Behind the camera of a drone's gimbal, a crosspiece carries two side arms that reach forward to the camera. Datum: the roll axis, which crosses it at right angles.

- It is clamped in a 20 mm round saddle, 7.5 mm to each side of the datum. A hollow dowel, 8 mm outside, enters from the rear at the datum; the wires come through it.
- The wires run on inside, to the right-hand end.
- End plugs are bonded in, with spigots of 18.2 mm, 14 mm long, and 20 mm shoulders. The shoulders sit 38 mm to the right and 74 mm to the left.
- Each plug is also secured by a 2.5 mm pin from the front, 5 mm inside the shoulder.
- The load is 23 N at 2 g, 105 mm ahead.
- 1,000 per year.

Wires inside and round seats outside call for a tube. Drawn 6061-T6 tube, 20 mm outside with a 1 mm wall, fits the saddle as it comes. Only the ends need the lathe.

It is cut to 112 mm. Both ends are bored to 18.3 mm, 15 mm deep. This gives the 18.2 mm spigots their glue gap, and 1 mm of spare depth.

An 8.02 mm hole in the rear wall takes the hollow dowel, so the beam can't turn in the saddle and the wires get in without a raw edge. Two 2.52 mm holes in the front wall take the plugs' pins. All three are reamed in one jig, because they set the side arms' angles to each other and to the saddle.

The load twists the beam with 23 × 0.105 = 2.4 N m. In a closed tube that is 2,400 / (2 × 284 × 1) = 4.2 MPa, so even the metal round the dowel's hole has plenty in hand.

The part in build123d (millimetres):

```python
"""Roll beam: z runs along it to the left, from the roll axis, and x points forward."""

import math
from collections import namedtuple
from build123d import *

Hole = namedtuple("Hole", "at along d depth kind", defaults=["drill"])
PITCH = {2.5: 0.45, 3: 0.5, 4: 0.7, 12: 1}
FORE = (1, 0, 0)
AFT = (-1, 0, 0)
CUT = Mode.SUBTRACT
PRESS = 0.02  # the reamed seat of a dowel is so much under size, and its mate so much over
DOWEL, HOLLOW_DOWEL = (2.5, 6), (8, 6, 5)
TILT_FACE = -46
IDLER_FACE = 82
SLIDING = DOWEL[0] + PRESS
TUBE_WALL = 1
BEAM_D = 20
SIDE_GAP = 2
PLUG_T = 10
BEAM_Y = (TILT_FACE - SIDE_GAP + PLUG_T, IDLER_FACE + SIDE_GAP - PLUG_T)
PLUG_SEAT = 18.3
PLUG_IN = 14
PLUG_PIN_Z = -5
BEAM_HOLES = [Hole((-BEAM_D / 2, 0, 0), FORE, HOLLOW_DOWEL[0] + PRESS, 2.5, "ream"),
              *(Hole((BEAM_D / 2, 0, z), AFT, SLIDING, 2, "ream") for z in (BEAM_Y[0] - PLUG_PIN_Z, BEAM_Y[1] + PLUG_PIN_Z))]


def rod(d, z0, z1, at=((0, 0),), on=Plane.XY, draft=0, mode=Mode.ADD):
    """Round bosses or bores, d across at z0; with draft they narrow toward z1."""
    height = abs(z1 - z0)
    radii = [d / 2, d / 2 - height * math.tan(math.radians(draft))][::1 if z1 > z0 else -1]
    with Locations(*(on.location * Pos(x, y, (z0 + z1) / 2) for x, y in at)):
        if draft:
            Cone(*radii, height, mode=mode)
        else:
            Cylinder(d / 2, height, mode=mode)


def drilled(holes):
    for hole in holes:
        face = Plane(hole.at, z_dir=hole.along)
        rod(hole.d, 0, hole.depth, on=face, mode=CUT)
        if hole.kind == "tap":
            rod(hole.d - PITCH[hole.d], 0, hole.depth + 3 * PITCH[hole.d], on=face, mode=CUT)
        if hole.kind == "ream":
            rod(round(hole.d - 0.2, 1), 0, hole.depth + 0.9, on=face, mode=CUT)
        if hole.kind == "sunk":
            rod(2 * hole.d, 0, hole.d / 2, on=face, draft=45, mode=CUT)


with BuildPart() as beam:
    rod(BEAM_D, *BEAM_Y)
    rod(BEAM_D - 2 * TUBE_WALL, *BEAM_Y, mode=CUT)
    for end, inward in zip(BEAM_Y, (1, -1)):
        rod(PLUG_SEAT, end, end + inward * (PLUG_IN + 1), mode=CUT)
    drilled(BEAM_HOLES)

result = beam.part
```
